- Two identical rails cross a sheet steel cabinet, 700 mm wide, under its removable top panel: one near the front of the roof, one at the rear. 300 a year.
- Datum: the middle of the rail's length, where its top meets its rear face.
- Roof strips of 1.5 mm sheet lie on the rail along both side walls. Their inner edges are 240 mm from the middle. Flanges of the walls begin at 325 mm.
- Over each rail the top panel has three M4 weld studs pointing down, at 0 and ±180 mm, 16 mm in front of the rear face. Each has a root flange 5.5 mm across and 1 mm high.
- A removable rear cover lies against the rear rail. Its two M4 screws come in at ±110 mm, 14.5 mm below the top.
- A hand leaning on the panel presses with 100 N at mid span; the walls at ±350 mm carry it.

The rail must bridge the open roof and offer two faces, one for the panel and one for the cover. An angle does both with one fold, so I laser cut and bend it from 1.5 mm DC01, which spot welds to the strips and takes the cabinet's powder coat.

Legs of 25 mm are enough. With 50 N at each wall the middle sees 50 × 350 = 17,500 N mm. The section there, less the stud hole, has about 235 mm³, which gives 75 MPa against a yield of at least 140.

At 646 mm long it laps each strip by 83 mm for the welds and stays 2 mm off the wall flanges. The stud holes are 6.5 mm, so the studs' root flanges sink into them and the panel lies flat. Clinch nuts go into two 5.4 mm holes in the rear leg. The front rail has the same holes unused, which saves a second part.

The part in FreeCAD (millimetres):

```python
"""Roof rail."""

import math

import FreeCAD as App
import Part
from FreeCAD import Vector

GROUND_GAP = 70
BASE_T = 12
DECK = GROUND_GAP + BASE_T
ROOF = DECK + 540
SHEET = 1.5
RIM = 25
REAR_TOP_X = (-110, 110)
REAR_TOP_Z = ROOF - 16
ROOF_RAIL_L = 646
ROOF_STUD_X = (-180, 0, 180)
ROOF_STUD_IN = 16
ROOF_STUD_HOLE = 6.5
CLINCH = {3: (4.2, 6.3, 1.5), 4: (5.4, 7.9, 2), 5: (6.4, 8.7, 2)}  # hole, body, height


def drilled(part, points, inward, d, depth):
    return part.cut([Part.makeCylinder(d / 2, depth, p, inward) for p in points])


def folded(x, rim, t):
    """The section of a sheet bent to a right angle, with its outer corner on the X axis."""
    r = 2 * t

    def bend(radius):
        """The ends and the middle of a bend, from the upright leg to the flat one."""
        return [
            Vector(x, -r + radius * math.cos(a), -r + radius * math.sin(a))
            for a in (0, math.pi / 4, math.pi / 2)
        ]

    outside = bend(r)
    inside = bend(t)
    rim_out, rim_in = Vector(x, 0, -rim), Vector(x, -t, -rim)
    flat_out, flat_in = Vector(x, -rim, 0), Vector(x, -rim, -t)
    edges = [
        Part.LineSegment(rim_out, outside[0]).toShape(),
        Part.Arc(*outside).toShape(),
        Part.LineSegment(outside[2], flat_out).toShape(),
        Part.LineSegment(flat_out, flat_in).toShape(),
        Part.LineSegment(flat_in, inside[2]).toShape(),
        Part.Arc(*inside[::-1]).toShape(),
        Part.LineSegment(inside[0], rim_in).toShape(),
        Part.LineSegment(rim_in, rim_out).toShape(),
    ]
    return Part.Face(Part.Wire(edges))


def make_roof_rail():
    part = folded(-ROOF_RAIL_L / 2, RIM, SHEET).extrude(Vector(ROOF_RAIL_L, 0, 0))
    part = drilled(part, [Vector(x, -ROOF_STUD_IN, 0) for x in ROOF_STUD_X], Vector(0, 0, -1), ROOF_STUD_HOLE, SHEET)
    part = drilled(part, [Vector(x, 0, REAR_TOP_Z - ROOF + SHEET) for x in REAR_TOP_X], Vector(0, -1, 0), CLINCH[4][0], SHEET)
    return part


result = make_roof_rail()
Part.show(result)
```
